Air enters a case through vents in its right wall, and we want it to sweep two amplifier boards before it goes into the fins below them. Please design the hood that guides it. The case itself does the RF screening. 300 a year.

Datum: centre of the heat sink's top face, 146 wide (x) and 310 long (y), front towards +y. M3 threads at x ±52.8, y ±149. The vents are at x +79, z 30 to 64, along y ±130. Cables come in from the left at z 54. The fins' mouth is at the front end, below the top face.

The tallest parts stand 31 mm high, with cables above them. The lid is at z 77.5. For service the hood lifts straight out between a partition at x -75.5 and a case lip at x +64. Four trimmers at x ±24, y 23.5 and -115.5 are set from above with the hood on.

Air and cables both cross from the sides, so the hood has only a top and two end walls, and its sides stay open. It is punched and folded from 1.5 mm aluminium, light work since it carries nothing.

The end walls stand 281 mm apart outside. Their feet turn outwards and end flush with the sink at y ±155, where a screwdriver reaches the screws from above. The top is at z 72, 5.5 mm under the lid and well above parts and cables.

It is 137 mm wide and sits 5.5 mm left of centre, from x -74 to +63. That leaves 1.5 mm to the partition and 1 mm to the lip as it lifts out.

The front wall has a window 120 x 46 mm, 55 cm², so the air leaves close to the fins' mouth. Four 4.5 mm holes in the top give access to the trimmers.

The model, in CadQuery:

```python
"""Amplifier hood."""

import cadquery as cq

T = 1.5
BEND, LIP, INSET = 2 * T, 16, 10  # from a corner to the end of its bend, its flange and its screws
CLEAR = {3: 3.4, 4: 4.5, 5: 5.5}
SINK_L = 310
FIN_PITCH = 4.4
BLOCK_PITCH = 139
TRIMMER_X, TRIMMER_Y = 24, -46
HOOD_W, HOOD_H, HOOD_L, HOOD_SCREW_PITCH = 137, 72, SINK_L - 2 * (LIP - T), 24 * FIN_PITCH
HOOD_X, HOOD_WINDOW = -5.5, (120, 46)  # it lifts out between the partition and the side's lip

# half of the bent sheet, from the middle of the top to the end of the lip and back
hood = (
    cq.Workplane("YZ", origin=(HOOD_X, 0, 0))
    .moveTo(0, HOOD_H)
    .lineTo(HOOD_L / 2 - BEND, HOOD_H)
    .tangentArcPoint((BEND, -BEND))
    .lineTo(HOOD_L / 2, BEND)
    .tangentArcPoint((BEND - T, T - BEND))
    .lineTo(SINK_L / 2, T)
    .lineTo(SINK_L / 2, 0)
    .lineTo(HOOD_L / 2 - T + BEND, 0)
    .tangentArcPoint((-BEND, BEND))
    .lineTo(HOOD_L / 2 - T, HOOD_H - BEND)
    .tangentArcPoint((T - BEND, BEND - T))
    .lineTo(0, HOOD_H - T)
    .close()
    .extrude(HOOD_W / 2, both=True)
    .mirror("XZ", union=True)
)

window = (
    cq.Workplane("XZ", origin=(HOOD_X, HOOD_L / 2, HOOD_H / 2))
    .rect(*HOOD_WINDOW)
    .extrude(T)
)
hood = hood.cut(window)

hood = (
    hood.copyWorkplane(cq.Workplane("XY", origin=(0, 0, T)))
    .rarray(HOOD_SCREW_PITCH, HOOD_L + 2 * (INSET - T), 2, 2)
    .hole(CLEAR[3], T)
)
hood = (
    hood.copyWorkplane(cq.Workplane("XY", origin=(0, TRIMMER_Y, HOOD_H)))
    .rarray(2 * TRIMMER_X, BLOCK_PITCH, 2, 2)
    .hole(CLEAR[4], T)  # to set the idle current
)

result = hood
```
